- Lens and holder for one direction lamp of a small drone; the pilot must see its colour at dusk, and the lamp should look dark when off.
- 200,000 a year, four per craft.
- Datum: the outer face, with depth counted inward; mm.
- Housing: an oval tube, 14 high and 8.6 wide outside, 12 x 6.6 inside. Its end wall lies between depths 1.15 and 2.15, with an oval opening 9.2 x 5.2.
- The housing is split level through its middle, and its halves close round the part from above and below.
- LED: 3.0 across and 3.2 long with a domed tip, and a 3.8 rim at its base. It is glued in, and its leads run inward.
- Knocks from outside in 1 m falls.

Since the housing closes round it in two halves, the cover can have a waist and needs no screw or glue of its own. It must pass light and take knocks, so it is moulded in smoked polycarbonate. Two slides form the waist.

The face is an oval of 14 x 8.6, flush with the tube and 1.1 thick, with its edge chamfered by 0.4. Behind it a neck of 9 x 5 fills the opening with 0.1 play all round. The neck is 1.2 long for an end wall of 1.0, so the halves close without force. A collar of 10.6 x 6.2, 1 mm thick, stops it from being pulled out, and its oval shape keeps it from turning.

A 3.1 bore from behind takes the LED and leaves 1 mm of smoked plastic before its tip. A chamfer of 0.3 leads it in.

CAD program (CadQuery, mm):

```python
"""Lamp cover. Its outer face lies on z = 0, depth runs toward -z, and its height lies along x."""

import cadquery as cq

WALL = 1.0
PLAY = 0.1
LEAD_IN = 0.3
BARREL_W = 8.6
BARREL_H = 14
COVER_T = 1.1
NECK_W, NECK_H, NECK_L = 5, 9, 1.2
COLLAR_W, COLLAR_H = 6.2, 10.6
LED_D = 3


def turned(*profile):
    """A solid of revolution about z from corners (radius, z)."""
    return cq.Workplane("XZ").polyline(profile).close().revolve(360, (0, 0), (0, 1))


cover = (
    cq.Workplane("XY", origin=(0, 0, -COVER_T))
    .ellipse(BARREL_H / 2, BARREL_W / 2)
    .extrude(COVER_T)
    .faces(">Z")
    .edges()
    .chamfer(0.4)
)
neck = (
    cq.Workplane("XY", origin=(0, 0, -COVER_T))
    .ellipse(NECK_H / 2, NECK_W / 2)
    .extrude(-NECK_L)
)
collar = (
    cq.Workplane("XY", origin=(0, 0, -COVER_T - NECK_L))
    .ellipse(COLLAR_H / 2, COLLAR_W / 2)
    .extrude(-WALL)
)
mouth, bore = -COVER_T - NECK_L - WALL, (LED_D + PLAY) / 2
cover = (
    cover.union(neck)
    .union(collar)
    .cut(turned((0, mouth), (bore + LEAD_IN, mouth), (bore, mouth + LEAD_IN), (bore, -WALL), (0, -WALL)))
)

result = cover
```
